- Foot of a hand-cranked pin grinding fixture. It stands on a magnetic chuck and lets the user tilt everything above it.
- Datum: x and y from the midpoint of the body's front screw pair; z up from the chuck.
- Body above: covers x −35 to 37.5, y −10.5 to 32.5. Its underside has M5 threads, 12 deep, at x ±17.5, y 0 and 18, and 4 mm dowel holes, 5 deep, at x ±27.5, y 9.
- Tilt: 5 minutes of arc either way about a line parallel to x. No play; it must lock, and be set from above with hex keys.
- Load: 3 kg fixture, 10 N grinding force, 30 N thumb force beside the foot.
- Room: 85 x 85 mm on the chuck, 25 mm high.
- Grit and coolant mist.
- 600 a year.

The tilt must have no play, so the base bends instead of hinging. It is a 75 x 75 x 19 mm block of C45, milled, then wire-cut with a 0.4 mm slit at 6.5 mm height. The slit runs in from the front to a 2 mm hole, which avoids a sharp end, and leaves 11 mm of solid steel behind it.

Two M5 threads in the upper leaf take push screws. An M4 thread in the lower leaf takes a pull screw between them. All three lie at y −23, in front of the body, where a key reaches them. Five minutes of arc is 0.07 mm there.

The four body screws enter from below through 9.5 mm bores and seat 12.5 mm up, in the upper leaf. Seated in the lower leaf, they would clamp the slit. The underside is ground flat within 0.005 mm so that the base does not rock on the chuck.

The part in CadQuery (millimetres):

```python
"""Base."""

import cadquery as cq

EDGE = 0.5
BASE_W = 75
BASE_H = 19
SLIT_Z, HINGE_Y, HINGE_D = 6.5, 25.5, 2
SLIT_W = 0.4
WINDOW_H, WINDOW_Y0, WINDOW_Y1 = 3, -27.2, -16.3
TILT_Y, PUSH_X = -23, 29
FOOT_SCREWS = [(x, y) for x in (-17.5, 17.5) for y in (0, 18)]
FOOT_BORE_D, FOOT_SEAT = 9.5, 12.5
DOWELS = [(x, 9) for x in (-27.5, 27.5)]
DOWEL_D = 4
DOWEL_IN = 6


def bore(points, z, d, depth):
    return cq.Workplane("XY", origin=(0, 0, z)).pushPoints(points).circle(d / 2).extrude(depth)


def slit_outline():
    """The slit and its window in y and z, from the front face back to the hinge hole."""
    half = [(-BASE_W / 2 - 1, SLIT_W), (WINDOW_Y0 + 0.8, SLIT_W), (WINDOW_Y0, WINDOW_H), (WINDOW_Y1, WINDOW_H),
            (WINDOW_Y1 + 2, SLIT_W), (HINGE_Y, SLIT_W)]
    return [(y, SLIT_Z - h / 2) for y, h in half] + [(y, SLIT_Z + h / 2) for y, h in reversed(half)]


slit = cq.Workplane("YZ").polyline(slit_outline()).close().extrude(BASE_W, both=True)
hinge = cq.Workplane("YZ").center(HINGE_Y, SLIT_Z).circle(HINGE_D / 2).extrude(BASE_W, both=True)

base = (
    cq.Workplane("XY")
    .box(BASE_W, BASE_W, BASE_H, centered=(True, True, False))
    .edges("|Z").chamfer(2 * EDGE)
    .faces("<Z or >Z").edges().chamfer(EDGE)
    .cut(slit)
    .cut(hinge)
    .cut(bore([(-PUSH_X, TILT_Y), (PUSH_X, TILT_Y)], SLIT_Z, 5, BASE_H))
    .cut(bore([(0, TILT_Y)], SLIT_Z, 4.5, BASE_H))
    .cut(bore([(0, TILT_Y)], 0, 4, SLIT_Z))
    .cut(bore(FOOT_SCREWS, 0, 5.5, BASE_H))
    .cut(bore(FOOT_SCREWS, 0, FOOT_BORE_D, FOOT_SEAT))
    .cut(bore(DOWELS, BASE_H - DOWEL_IN - 1, DOWEL_D, DOWEL_IN + 1))
)

result = base
```
